Two 10 mm wide pilot valves must be mounted on, and piped to, a valve cover about 59.8 x 15.3 mm, through one part that lies between them. Measured from the cover's front end and centreline, each pilot has three ports 3 mm apart in a row centred at 7.4 and 52.6 (exhaust outermost, inlet innermost) and two M1.6 screws 3.4 either side of the row; the pilots cover most of the length. The cover's openings are supply at (36, 0), the two piston feeds at (28, −2.4) and (44, −2.4), and exhaust at (50.6, 4.6), and four M2 pan-head screws at 10 and 56, 5.9 off centre, clamp everything down. Air reaches 0.7 MPa, rubber seals go on both faces, height is limited to 8 mm, and we build 20,000 units a year.

All the piping is done by lanes 1.2 mm wide, open to the underside, so they come straight out of a die and need no cross drilling. A gasket in a 1.1 mm recess closes them.

That gasket pushes back along the whole length while only four screws hold the plate, so stiffness decides the material. In zinc, 6.6 mm thick, the estimated bow is 0.03 mm. Glass-filled PBT is about nine times less stiff and would lose most of the 0.3 mm by which the ribs are squeezed.

The pilots' ports are drilled 1.1 mm from above into the lanes, and the M1.6 holes are tapped 3.85 mm deep. Each pilot gets its own 1.1 mm recess for a gasket.

The M2 heads lie partly under the pilots, so they sit in notches 2.2 mm deep that run out to the sides. Long pockets beside the lanes take out weight and even the walls.

The part in CadQuery (millimetres):

```python
"""Adapter plate."""

import math
import cadquery as cq

WIDTH = 15.5
BODY_L = 60
COVER_H, PLATE_H = 9, 6.6  # the pilot passages lie in the seam between these two
EDGE = 0.4
DRAFT = 0.5
BEAD = 1
BULGE = 0.1
PLATE_RECESS = 1.1
RELEASE_X, SUPPLY_X = 28, 44
VENT = (50.6, 4.6)
LANE_W = 1.2
LANE_H = 0.6
LANE_Y = 2.4
PILOT_X = 2
PAD_X = 5.4
PORT_PITCH = 3
PILOT_SCREW_Y = 3.4
PADS = [PILOT_X + PAD_X, BODY_L - PILOT_X - PAD_X]
PILOT_SCREWS = [(x, y) for x in PADS for y in (-PILOT_SCREW_Y, PILOT_SCREW_Y)]
COVER_SCREWS, COVER_NOTCH = [(x, y) for x in (10, 56) for y in (-5.9, 5.9)], 2.2
LANES = [
    [(PADS[0] + PORT_PITCH, 0), (PADS[1] - PORT_PITCH, 0)],  # supply to both pilots
    [(PADS[0], 0), (PADS[0] + 1.5, -LANE_Y), (RELEASE_X, -LANE_Y)],  # release pilot to its piston
    [(PADS[1], 0), (PADS[1] - 1.5, -LANE_Y), (SUPPLY_X, -LANE_Y)],  # supply pilot to its piston
    [(PADS[0] - PORT_PITCH, 0), (PADS[0] - 1.5, LANE_Y), (PADS[1] + 1.5, LANE_Y), (PADS[1] + PORT_PITCH, 0)],  # exhaust
    [(VENT[0], LANE_Y), VENT],
]
PAD_PORTS, PAD_W = (-PORT_PITCH, 0, PORT_PITCH), 3.9
PILOT_PORTS = [(pad + x, 0) for pad in PADS for x in PAD_PORTS]


def drilled(at, d, depth, thread=None):
    """The room that drills and taps take out below the plate's top; thread: d, depth."""
    profile = [(0, 0)]
    if thread:
        thread_d, thread_depth = thread
        profile += [(thread_d / 2, 0), (thread_d / 2, -thread_depth), (d / 2, -thread_depth)]
    else:
        profile += [(d / 2, 0)]
    profile += [(d / 2, -depth), (0, -depth - 0.3 * d)]
    drill = cq.Workplane("XZ").polyline(profile).close().revolve(360, (0, 0, 0), (0, 1, 0)).val()
    return (
        cq.Workplane("XY", origin=(0, 0, PLATE_H))
        .pushPoints(at)
        .eachpoint(lambda loc: drill.moved(loc))
    )


def tracks(ways, width):
    """The outline of round-ended passages."""
    outline = cq.Sketch()
    for way in ways:
        for (ax, ay), (bx, by) in zip(way, way[1:]):
            length = math.hypot(bx - ax, by - ay)
            angle = math.degrees(math.atan2(by - ay, bx - ax))
            outline = outline.push([((ax + bx) / 2, (ay + by) / 2)]).slot(length, width, angle).reset()
    return outline.clean()


def make_plate_casting():
    """Of zinc, so that gasket and air bow it only 0.03 between its screws."""
    inset = COVER_H * math.tan(math.radians(DRAFT))
    outline = cq.Sketch().rect(BODY_L - 2 * inset, WIDTH - 2 * inset).vertices().fillet(EDGE + 0.2)
    plate = (
        cq.Workplane("XY", origin=(BODY_L / 2, 0, 0))
        .placeSketch(outline)
        .extrude(PLATE_H, taper=1.2)
        .faces(">Z")
        .edges()
        .chamfer(EDGE)
    )
    for grow, depth in ((BEAD + BULGE, PLATE_RECESS), (0, PLATE_RECESS + LANE_H)):
        plate = plate.cut(cq.Workplane("XY").placeSketch(tracks(LANES, LANE_W + 2 * grow)).extrude(depth))

    # coring along the sides
    for x0, x1 in ((2.2, 4.6), (14.2, 46)):
        plate = plate.cut(
            cq.Workplane("XY")
            .pushPoints([((x0 + x1) / 2, y) for y in (-5.8, 5.8)])
            .slot2D(x1 - x0 + 1.9, 1.9)
            .extrude(4, taper=3)
        )

    notches = (
        cq.Workplane("XY", origin=(0, 0, PLATE_H))
        .pushPoints([(x, 1.5 * y) for x, y in COVER_SCREWS])
        .slot2D(5.9 + 4, 4, 90)
        .extrude(-COVER_NOTCH, taper=3.5)
    )
    screw_hole = cq.Solid.makeCone(1.2, 1.05, PLATE_H)
    screw_holes = cq.Workplane("XY").pushPoints(COVER_SCREWS).eachpoint(lambda loc: screw_hole.moved(loc))

    # recesses for the pilots' gaskets
    recesses = (
        cq.Workplane("XY", origin=(0, 0, PLATE_H - PLATE_RECESS))
        .pushPoints([(x, 0) for x in PADS])
        .slot2D(2 * PORT_PITCH + PAD_W, PAD_W)
        .extrude(PLATE_RECESS, taper=-3)
    )
    return plate.cut(notches).cut(screw_holes).cut(recesses)


result = (
    make_plate_casting()
    .cut(drilled(PILOT_PORTS, 1.1, 5.2))
    .cut(drilled(PILOT_SCREWS, 1.25, 4.4, thread=(1.6, 3.85)))
)
```
